Close the side of a conveyor frame between 170 and 750 mm above the floor, so that nobody reaches the drive behind it. Lengths are from the conveyor's middle, seen from outside.

- The frame is 2240 mm long with a flat outer face.
- Four bosses with M6 threads stand 38.8 mm out from that face, at ±295 and ±885 mm, 690 mm above the floor.
- A support arm passes through at +140 mm. Its flange is 110 mm wide and reaches up to 245 mm. The panel must come off without undoing it.
- A 400 W gearmotor behind the panel needs air.
- A lift beam passes 66 mm out from the frame's face.
- A rib of 25 x 15 mm tube, 2100 mm long, is welded across the panel's back, 450 mm above the floor.
- Fibre dust, and the odd kick. Yearly need: 40.

A large flat sheet would drum and bend, so I fold it into a shallow tray: 2240 x 580 mm, 40 mm deep, from 1.2 mm DC01. The folded edges reach back to the frame and close the gap, while the face rests on the four bosses. The folds stiffen the edges, and the rib stiffens the middle of the face. The corners stay open, which saves welding. At 40 mm deep it clears the lift beam by more than 20 mm.

A notch 120 mm wide, open at the bottom, goes up to 250 mm. It leaves 5 mm round the arm's flange and lets the panel lift off over it.

Air passes through 100 slots of 46 x 10 mm, leaning 20 degrees, in two groups of two rows. The lowest slot beside the notch just runs into its corner. That does no harm, but it leaves a small point to deburr.

Four 6.6 mm holes take the screws.

CAD program (FreeCAD, mm):

```python
"""Right panel, seen from outside: x = 0 is the conveyor's middle, y = 0 lies 460 mm above the floor, and z points out from the panel's face."""

import math

import FreeCAD as App
import Part
from FreeCAD import Vector

Y, Z = Vector(0, 1, 0), Vector(0, 0, 1)


def row(count, pitch, middle=0):
    return [middle + (k - (count - 1) / 2) * pitch for k in range(count)]


CLEAR = {4: 4.5, 5: 5.5, 6: 6.6, 8: 9, 10: 11, 12: 13.5, 16: 18}
POST_Y = 1060
ARM_Z = 205
ARM_FLANGE = (110, 80, 8)
CONVEYOR_Y = -1200
CONVEYOR_HALF_L = 1120
FRAME_TUBE = (40, 80, 2)
BASE_Z = ARM_Z
BASE_TOP = BASE_Z + FRAME_TUBE[1] / 2
SKIN_BEND = 6
PANEL_Z, PANEL_DEPTH, PANEL_T, PANEL_LOCKS, PANEL_LOCK_Z = (170, 750), 40, 1.2, row(4, 590), 690
VENT, VENT_LEAN, VENT_Z, VENT_PITCH, VENT_COUNT, VENT_GROUPS = (46, 10), 20, (265, 330), 36, 25, (-620, 640)
PANEL_NOTCH = (ARM_FLANGE[0] + 10, BASE_TOP + 5)
TIE_Y = -POST_Y - CONVEYOR_Y


def bent_section(span, depth, t, r):
    """A channel of sheet t thick, span wide outside, bent to the inside radius r."""
    a = span / 2
    c = a - r - t  # the bends' centres lie at x = +-c, z = -(r + t)
    outer, inner = (r + t) * math.sqrt(0.5), r * math.sqrt(0.5)

    def line(p, q):
        return Part.makeLine(Vector(p[0], 0, p[1]), Vector(q[0], 0, q[1]))

    def arc(p, m, q):
        return Part.Arc(*[Vector(x, 0, z) for x, z in (p, m, q)]).toShape()

    edges = [
        line((a, -depth), (a, -r - t)),
        arc((a, -r - t), (c + outer, -r - t + outer), (c, 0)),
        line((c, 0), (-c, 0)),
        arc((-c, 0), (-c - outer, -r - t + outer), (-a, -r - t)),
        line((-a, -r - t), (-a, -depth)),
        line((-a, -depth), (-a + t, -depth)),
        line((-a + t, -depth), (-a + t, -r - t)),
        arc((-a + t, -r - t), (-c - inner, -r - t + inner), (-c, -t)),
        line((-c, -t), (c, -t)),
        arc((c, -t), (c + inner, -r - t + inner), (a - t, -r - t)),
        line((a - t, -r - t), (a - t, -depth)),
        line((a - t, -depth), (a, -depth)),
    ]
    return Part.Face(Part.Wire(edges))


def tray(w, h, depth, t):
    """A panel whose face is z = 0, with four flanges toward -z and open corners."""
    channels = []
    for span, length, angle in ((w, h, 0), (h, w, 90)):
        half = length / 2 - SKIN_BEND - t - 1
        channel = bent_section(span, depth, t, SKIN_BEND).extrude(Y * (2 * half))
        channel.translate(Y * -half)
        channels.append(channel.rotated(Vector(0, 0, 0), Z, angle))
    return channels[0].fuse(channels[1]).removeSplitter()


side = 1

middle, high = sum(PANEL_Z) / 2, PANEL_Z[1] - PANEL_Z[0]
panel = tray(2 * CONVEYOR_HALF_L, high, PANEL_DEPTH, PANEL_T)

vents = []
for g in VENT_GROUPS:
    for u in row(VENT_COUNT, VENT_PITCH, g):
        for z in VENT_Z:
            vent = Part.makeBox(VENT[0], VENT[1], 3 * PANEL_T, Vector(-VENT[0] / 2, -VENT[1] / 2, -2 * PANEL_T))
            vent.rotate(Vector(0, 0, 0), Z, 90 - VENT_LEAN)
            vent.translate(Vector(side * u, z - middle, 0))
            vents.append(vent)
panel = panel.cut(Part.makeCompound(vents))

notch = Part.makeBox(
    PANEL_NOTCH[0], high, 2 * PANEL_DEPTH,
    Vector(side * TIE_Y - PANEL_NOTCH[0] / 2, PANEL_NOTCH[1] - middle - high, -PANEL_DEPTH),
)
panel = panel.cut(notch)

holes = [
    Part.makeCylinder(CLEAR[6] / 2, 3 * PANEL_T, Vector(u, PANEL_LOCK_Z - middle, -2 * PANEL_T))
    for u in PANEL_LOCKS
]
panel = panel.cut(Part.makeCompound(holes))

result = panel.removeSplitter()
Part.show(result)
```
